Design the lower half of a laser gyro's can, 98 mm round, 300 a year, for −40 to +70 °C. Up from the can's lower end it takes a cover (96.8 mm bore, 11 mm deep; M2 at 4.5 mm; 30, 120, 300°), a 92.5 mm board at 13 mm (M2.5 at radius 43, 50° and 130° either side of its 50 mm tongue at 207.5°), an M6 terminal at 25 mm (162.5°; its 1.2 mm lead goes up to the block 4.5 mm from the can's axis), two mounts at 31 mm (90, 270°; M3, 10 mm spigots), a sensor frame hung at 42 mm (M3 at (19, −19.5), (−19.5, 19), (−19.5, −19.5); 3 mm dowels at (19, 19), (−19, −9)), and the upper housing at 45 mm (91 mm bore; M3 at 52 mm, every 60° from 30°). At 48.5 mm stands a glass block's 79.6 mm ring, growing 1.3 ppm/K, on M3 screws at radius 36.5 (60, 180, 300°) with a dowel at 105°; it presses with 320 N and must not slip.

The hard demand is to hold a ring that hardly grows. Aluminium 6061-T6 is light and turns well, but over 60 K it outgrows the ring by 22.3 ppm/K × 36.5 × 60 = 0.049 mm at the screws.

So each screw stands on a pad carried by a blade 2 mm thick, freed by two milled slots. Each blade has two arms about 13.5 mm long and 6.2 mm high. They bend under about 135 N, well below the 440 N or so at which a screwed pad would slip, and at 110 MPa, against the alloy's 275 MPa yield. The web between the pads is lowered 0.3 mm, so the ring rests only on them.

Spigot and ring seat are turned in one chucking, which keeps the block true to the upper housing. The spigot has 0.12 mm of play in its bore. The 6.5 mm web carries the ring above and the frame below. Walls 9 mm thick leave 7.2 mm of thread behind each mount's 1.8 mm seat. A 60 mm slot lets the board's tongue out.

CAD program (build123d, mm):

```python
"""Base housing."""

import math
from build123d import *

CAN_L, CAN_D = 160, 98
CAN_R = CAN_D / 2
SEAM_AT, TONGUE_AT = 162.5, 207.5  # degrees about the can's axis
SPLIT_Z = 45  # where the gyro housing stands on the base housing
LEAD = 0.5  # lead-in chamfers
BORE_D, SPIGOT_PLAY = 91, 0.12
RIM_OD, RIM_ID, RIM_GAP = 96.6, 93, 2  # the rims that carry the covers
WEB_T = 6.5
WEB_HOLE = 16  # way for the terminal's lead
JOINT_Z = 52
JOINT_AT = range(30, 360, 60)
LOW_POCKET = (189, 26, 24, 18)
POCKET_DEPTH = 3
POCKET_R = 2.5
HV_Z, HV_THREAD = 25, 6
BOTTOM_SKIRT = 11
COVER_SCREW_AT = (30, 120, 300)
COVER_SCREW_IN = 4.5
COVER_SCREW_L = 4
MOUNT_Z = (31, 137.5)
MOUNT_AT = (270, 90)
SEAT_D, SEAT_DEPTH = 10, 1.8  # the sleeve's spigot stands in this seat
HINGE_D = 80
HINGE_T = 10
HINGE_PLAY = 0.4
HUB_BOSS = 5
HUB_SINK = 1
HINGE_BOLT_R = 36.5
HINGE_PIN_AT = 105
HINGE_PIN_D = 3
PAD_AT, PAD_R, PAD_HOLE, BLADE_T, BLADE_HALF, OUTER_SLOT, INNER_SLOT, SLOT_PAST = (60, 180, 300), 3, 3.2, 2, 15, 4, 3, 0.3
RELIEF_R = (32.3, 39.9)
RELIEF_CORNER = 2.1
WEB_RELIEF = 0.3
BLOCK_HALF = 33
HINGE_IN = BLOCK_HALF - HUB_SINK + HUB_BOSS  # from the block's middle to a hinge's inner face
BLOCK_Z = MOUNT_Z[1] - HINGE_T / 2 - HINGE_IN
LOW_SEAT_Z = BLOCK_Z - HINGE_IN - HINGE_T
WEB_Z = LOW_SEAT_Z - WEB_T
FRAME_BOLTS = [(19, -19.5), (-19.5, 19), (-19.5, -19.5)]
FRAME_PINS = [(19, 19), (-19, -9)]
FRAME_PIN_D = 3
LOW_BOARD_Z = 13
SLOT_W = 60
SLOT_DEPTH = 0.8
BOARD_BOLT_R = 43
BOARD_BOLT_AT = (50, 130, 230, 310)
BOARD_TAP = 6
BASE = (Align.CENTER, Align.CENTER, Align.MIN)


def polar(r, degrees):
    return r * math.cos(math.radians(degrees)), r * math.sin(math.radians(degrees))


def half_section(points):
    """The outline (r, z) of a turned piece."""
    with BuildSketch(Plane.XZ) as sketch:
        with BuildLine():
            Polyline(*points, close=True)
        make_face()
    return sketch.sketch


def on_wall(degrees, z, r=CAN_R):
    """A place on the can's side: z points outward, y up."""
    return Location(Plane((*polar(r, degrees), z), x_dir=(*polar(1, degrees + 90), 0), z_dir=(*polar(1, degrees), 0)))


FLIP = Rot(180, 0, 0)
WALL = (CAN_D - HINGE_D) / 2
ACCEL_BOARD = Pos(0, 0, LOW_BOARD_Z) * Rot(0, 0, TONGUE_AT) * FLIP
BOARD_BOLTS = [polar(BOARD_BOLT_R, a) for a in BOARD_BOLT_AT]
PAD_BOLTS = [polar(HINGE_BOLT_R, a) for a in PAD_AT]
HINGE_PIN = polar(HINGE_BOLT_R, HINGE_PIN_AT)
COVER_SCREW_Z = (COVER_SCREW_IN, CAN_L - COVER_SCREW_IN)
HV_SEAT = on_wall(SEAM_AT, HV_Z)
SPIGOT_R, SPIGOT_TOP = (BORE_D - SPIGOT_PLAY) / 2, LOW_SEAT_Z + HINGE_T
BASE_RIM = [(RIM_OD / 2 - LEAD, RIM_GAP), (RIM_OD / 2, RIM_GAP + LEAD), (RIM_OD / 2, BOTTOM_SKIRT), (CAN_R, BOTTOM_SKIRT)]
BASE_SPIGOT = [(CAN_R, SPLIT_Z - LEAD), (CAN_R - LEAD, SPLIT_Z), (SPIGOT_R, SPLIT_Z), (SPIGOT_R, SPIGOT_TOP - LEAD), (SPIGOT_R - LEAD, SPIGOT_TOP)]
BASE_SEAT = [(HINGE_D / 2 + LEAD, SPIGOT_TOP), (HINGE_D / 2, SPIGOT_TOP - LEAD), (HINGE_D / 2, LOW_SEAT_Z), (WEB_HOLE / 2, LOW_SEAT_Z)]
BASE_ROOM = [(WEB_HOLE / 2, WEB_Z), (HINGE_D / 2, WEB_Z), (HINGE_D / 2, LOW_BOARD_Z), (RIM_ID / 2, LOW_BOARD_Z), (RIM_ID / 2, RIM_GAP + LEAD), (RIM_ID / 2 + LEAD, RIM_GAP)]
PRESS = 0.01


def reliefs(pads):
    """The stretches of a bolt circle between its pads."""
    with BuildSketch() as sketch:
        Circle(RELIEF_R[1])
        Circle(RELIEF_R[0], mode=Mode.SUBTRACT)
        with PolarLocations(HINGE_BOLT_R, len(pads), pads[0]):
            Rectangle(HINGE_D / 4, 2 * PAD_R, mode=Mode.SUBTRACT)
        fillet(sketch.vertices(), RELIEF_CORNER)
    return sketch.sketch


PAD_ROUND = PAD_R + OUTER_SLOT / 2  # the outer slot's middle line goes round the pad at this radius
INNER_SLOT_R = HINGE_BOLT_R - OUTER_SLOT / 2 - BLADE_T - INNER_SLOT / 2


def outer_slot():
    """It frees a blade and its pad from the wall."""
    with BuildSketch() as slot:
        with Locations((HINGE_BOLT_R, 0)):
            Circle(PAD_R + OUTER_SLOT)
            Circle(PAD_R, mode=Mode.SUBTRACT)
            Rectangle(2 * OUTER_SLOT, 2 * BLADE_HALF, align=(Align.MAX, Align.CENTER), mode=Mode.SUBTRACT)
        with Locations(*[(HINGE_BOLT_R, side * (BLADE_HALF + PAD_ROUND) / 2) for side in (-1, 1)]):
            SlotCenterToCenter(BLADE_HALF - PAD_ROUND, OUTER_SLOT, rotation=90)
    return slot.sketch


def pocket(degrees, z, width, length):
    with BuildSketch(Plane(on_wall(degrees, z))) as sketch:
        RectangleRounded(width, length, POCKET_R)
    return sketch.sketch


with BuildPart() as housing:
    revolve(half_section(BASE_RIM + BASE_SPIGOT + BASE_SEAT + BASE_ROOM), Axis.Z)
    with Locations(ACCEL_BOARD * Pos(CAN_R / 2, 0, -SLOT_DEPTH)):  # way out for the board's tongue
        Box(CAN_R, SLOT_W, 2 * BOTTOM_SKIRT, mode=Mode.SUBTRACT, align=BASE)
    with Locations(*[ACCEL_BOARD * Pos(*p) for p in BOARD_BOLTS]):
        Hole(2.5 / 2, BOARD_TAP)
    with BuildSketch(Plane.XY.offset(WEB_Z - SLOT_PAST)):  # two slots leave each blade standing
        with PolarLocations(0, len(PAD_AT), PAD_AT[0]):
            add(outer_slot())
        with PolarLocations(INNER_SLOT_R, len(PAD_AT), PAD_AT[0]):
            SlotCenterToCenter(2 * BLADE_HALF, INNER_SLOT, rotation=90)
    extrude(amount=SPIGOT_TOP, mode=Mode.SUBTRACT)
    extrude(Pos(0, 0, LOW_SEAT_Z) * reliefs(PAD_AT), WEB_RELIEF, (0, 0, -1), mode=Mode.SUBTRACT)
    with Locations(Pos(0, 0, LOW_SEAT_Z)):  # screws and dowels of hinge and frame
        with Locations(*PAD_BOLTS):
            Hole(PAD_HOLE / 2, WEB_T)
        with Locations(HINGE_PIN):  # this dowel only finds the place; the blades keep it
            Hole((HINGE_PIN_D + HINGE_PLAY) / 2, WEB_T)
        with Locations(*FRAME_BOLTS):
            Hole(3 / 2, WEB_T)
        with Locations(*FRAME_PINS):
            Hole((FRAME_PIN_D - PRESS) / 2, WEB_T)
    with Locations(*[on_wall(a, MOUNT_Z[0]) for a in MOUNT_AT]):  # isolator seats
        CounterBoreHole(3 / 2, SEAT_D / 2, SEAT_DEPTH, WALL + 1)
    with Locations(*[on_wall(a, JOINT_Z) for a in JOINT_AT]):
        Hole(3 / 2, WALL + 1)
    with Locations(*[on_wall(a, COVER_SCREW_Z[0]) for a in COVER_SCREW_AT]):
        Hole(2 / 2, COVER_SCREW_L)
    with Locations(HV_SEAT):
        Hole(HV_THREAD / 2, WALL + 1)
    extrude(pocket(*LOW_POCKET), -POCKET_DEPTH, mode=Mode.SUBTRACT)

result = housing.part
```
